A classroom car answers spoken commands aloud, and this part makes the sound: 0.5 W at 32 ohm. It stands on a circuit board 1.6 mm thick, in two 0.8 mm holes 7.6 mm apart across the car. From their middle, a connector's nearest corner is 8.8 mm away toward the car's centre line, a motor bracket 8.6 mm behind, and an upright board 9 mm in front, whose lower edge is 8.9 mm above the surface. A sloping cover lies 20 mm up, so the sound should leave upward. We need 4,000 a year.

A larger diaphragm is louder, so the case takes nearly all the free circle: 15 mm across, which leaves 1.1 mm to the bracket and a little more to the connector and the upright board. At 8.5 mm high it stays just below that board's lower edge.

The case is moulded plastic, which takes the round shape, the holes and the lead entries in one shot. The sound leaves through seven 1.4 mm holes in the top, one in the middle and six on a circle of 3.3 mm radius. The top edge is rounded to 0.5 mm.

We buy the speaker complete, with its diaphragm, coil and magnet inside: 15 mm across and at most 8.5 mm high, 32 ohm and 0.5 W, with its leads 7.6 mm apart. The program gives only the outside, to check the room on the board. A case moulded from it would make no sound, as the body is solid there and the seven holes end blind within 1 mm of the top.

Two 0.45 mm tinned leads, 7.6 mm apart, carry the signal and hold the case flat on the board. They stand out 1.3 mm below it for soldering.

The part in CadQuery (millimetres):

```python
"""Speaker, bought complete. Only its outside is drawn, to check the room on the board."""

import cadquery as cq

LEAD = 0.45
TAIL_L = 2.9
SPEAKER = (15, 8.5, 7.6)


def leads(places, size=(LEAD, LEAD, TAIL_L)):
    """Returns a part's leads, down through the board."""
    width, depth, length = size
    return cq.Workplane("XY").pushPoints(places).rect(width, depth).extrude(-length)


ports = 6

across, height, apart = SPEAKER
sounder = (
    cq.Workplane("XY")
    .circle(across / 2)
    .extrude(height)
    .faces(">Z")
    .edges()
    .fillet(0.5)
    .faces(">Z")
    .workplane(origin=(0, 0, height))
    .hole(2 * 0.7, 1)
)
if ports:
    sounder = (
        sounder.faces(">Z")
        .workplane(origin=(0, 0, height))
        .polarArray(across / 4.5, 0, 360, ports)
        .hole(2 * 0.7, 1)
    )

result = sounder.union(leads([(-apart / 2, 0), (apart / 2, 0)]))
```
